Three PVC-insulated cores, each 1.2 mm thick, leave a sealed servo case through its end wall, and this piece must keep water out (IP67) and stop the lead from being pulled through. Datum: the lead's centre at the wall's outer face. The wall is 1.5 mm thick. Its notch is 6 mm wide, runs from 1.4 above the lead to 1.4 below it, and is open downwards, where a cover closes it. The cover has a gasket groove between 0.8 and 1.5 mm in from the outer face. Elsewhere a tongue on the case reaches 0.5 mm into that groove to press the gasket, but the notch interrupts it. There are 3 mm free behind the wall. Greasy hands, mud and fresh water; 50,000 a year.

The notch has to seal on four sides, round three cores, and across the gap in the tongue. That calls for a soft piece squeezed everywhere: nitrile rubber, compression moulded along the lead.

The neck is 6.8 mm wide for the 6 mm notch and 3.2 high for 2.8, so each side is squeezed by 0.4 mm and top and bottom by 0.2. A small ridge under the neck, 0.7 wide and reaching 0.5 mm below the seam, takes over from the missing tongue, so the gasket is pressed all the way round.

Each core has its own 1.05 mm passage, which grips its 1.2 mm. One shared hole would leave gaps between the cores. Flanges 0.8 mm thick and 7.4 wide lie on both faces of the wall and hold the grommet there against a pull either way. The inner one is flexible enough to be stripped from the mould. A short boot outside supports the cores.

The flanges don't hold the cores, though, and friction alone would be too weak. The three passages are 3.75 mm long and touch 42 mm² of insulation. At about 0.7 MPa and a greasy friction of 0.3 that holds some 9 N, while a tug on a lead easily reaches 20 N. The lead would be pulled through, and its solder joints would take the load. Each core is therefore glued into its passage over the full length with cyanoacrylate, which bonds nitrile rubber and PVC; even at 1 MPa the glue carries about 40 N. The cores are wiped clean of grease first, and drawn into place while the glue is wet. Lead and grommet can then only be replaced together.

CAD program (FreeCAD, mm):

```python
"""Grommet. Its z runs along the lead, from the case's outer face; its y runs from the lead's centre, away from the cover."""

import FreeCAD as App
import Part
from FreeCAD import Vector

LENGTH = 40.7
LOWER_SEAM = 5.3
LOWER_JOINT_LENGTH = 39.1  # the groove's outer wall
GROOVE_W = 0.7
TONGUE_H = 0.5
BAY_INSET = GROOVE_W
EDGE = 0.1
CORE_D = 1.2
LEAD_Z, NOTCH_W, NOTCH_TOP, GROMMET_FLANGE, GROMMET_RIM = 6.7, 6, 8.1, 0.8, 0.7
SIDE_SQUEEZE, TOP_SQUEEZE = 0.4, 0.2  # on each face of the grommet's neck
BOOT_L, BOOT_W, BOOT_H, PASSAGE_D, PASSAGE_PITCH = 0.6, 5.6, 2.8, 1.05, 1.6

lip_y, seam_y, top_y = LOWER_SEAM - TONGUE_H - LEAD_Z, LOWER_SEAM - LEAD_Z, NOTCH_TOP - LEAD_Z
skirt = (LENGTH - LOWER_JOINT_LENGTH) / 2
wall = skirt + BAY_INSET + EDGE / 2
neck, flange = NOTCH_W + 2 * SIDE_SQUEEZE, NOTCH_W + 2 * GROMMET_RIM
steps = [  # from z, to z, width, from y, to y
    (-wall - GROMMET_FLANGE, -wall, flange, seam_y, top_y + GROMMET_RIM),
    (-wall, 0, neck, seam_y - TOP_SQUEEZE, top_y + TOP_SQUEEZE),
    (-skirt - GROOVE_W, -skirt, neck, lip_y, seam_y),  # carries the tongue across the notch
    (0, GROMMET_FLANGE, flange, seam_y, top_y + GROMMET_RIM),
]
blocks = [
    Part.makeBox(width, y1 - y0, z1 - z0, Vector(-width / 2, y0, z0))
    for z0, z1, width, y0, y1 in steps
]

boot = Part.makeBox(BOOT_W, BOOT_H, BOOT_L, Vector(-BOOT_W / 2, -BOOT_H / 2, GROMMET_FLANGE))
corners = [e for e in boot.Edges if abs(e.CenterOfMass.z - GROMMET_FLANGE - BOOT_L / 2) < 1e-6]
boot = boot.makeFillet(CORE_D, corners)
grommet = blocks[0].multiFuse(blocks[1:] + [boot]).removeSplitter()

# Each core has a passage of its own, which grips it and into which it is glued over the full length
reach = wall + GROMMET_FLANGE
for i in (-1, 0, 1):
    passage = Part.makeCylinder(PASSAGE_D / 2, 2 * reach, Vector(i * PASSAGE_PITCH, 0, -reach))
    grommet = grommet.cut(passage)

result = grommet.removeSplitter()
Part.show(result)
```
